A robot's thin ABS top shell has to be held to its aluminium deck near each of its four corners, without a screw showing outside. Take as datum the line where the skirt's inner face meets the deck's top. From there the skirt leans inward by 3° as it rises, and the deck's edge stops 2.2 mm short of it, a gap that must be closed against splashes. The deck has two 5.5 mm holes for M5 screws from below, 10 mm in from the datum and 44 apart. Somebody may pull at the skirt with 250 N, and the shell comes off for service many times. We need 240 a year.

A block bonded inside the skirt and screwed from below leaves the outside plain. Its outer face leans by the same 3° as the skirt, so the adhesive has an even gap. At 74 by 24 mm the bond sees only 250/1776 = 0.14 MPa from a pull straight outward.

The flat underside lies on the deck and reaches over the 2.2 mm gap, which it closes along its length. The block is 17 mm wide, so the screw holes, 10 mm in from the face, have 4 mm of material or more on each side. They are 6 mm across and 11 deep, for M5 heat-set inserts, because threads cut in plastic would wear with repeated service.

Sintered PA12 gives the slanted face and the holes directly, and takes inserts well. Hidden inside, it needs no paint.

The part in FreeCAD (millimetres):

```python
"""Shell block. Bonded inside the skirt, it closes the gap to the deck's edge; its face at x = 0 leans as the skirt does."""

import math
import FreeCAD as App
import Part
from FreeCAD import Vector

SIDES = (1, -1)
SHELL_DRAFT = 3
BLOCK = (17, 74, 24)
BLOCK_SCREW = (10, 22)


def tan(angle):
    return math.tan(math.radians(angle))


w, length, h = BLOCK
points = [(-w, 0), (0, 0), (-h * tan(SHELL_DRAFT), h), (-w + 4, h), (-w, h - 8)]
outline = Part.makePolygon([Vector(x, -length / 2, z) for x, z in [*points, points[0]]])
block = Part.Face(outline).extrude(Vector(0, length, 0))
for s in SIDES:
    block = block.cut(Part.makeCylinder(6 / 2, 11, Vector(-BLOCK_SCREW[0], s * BLOCK_SCREW[1], 0)))  # for M5 heat-set inserts

result = block
Part.show(result)
```
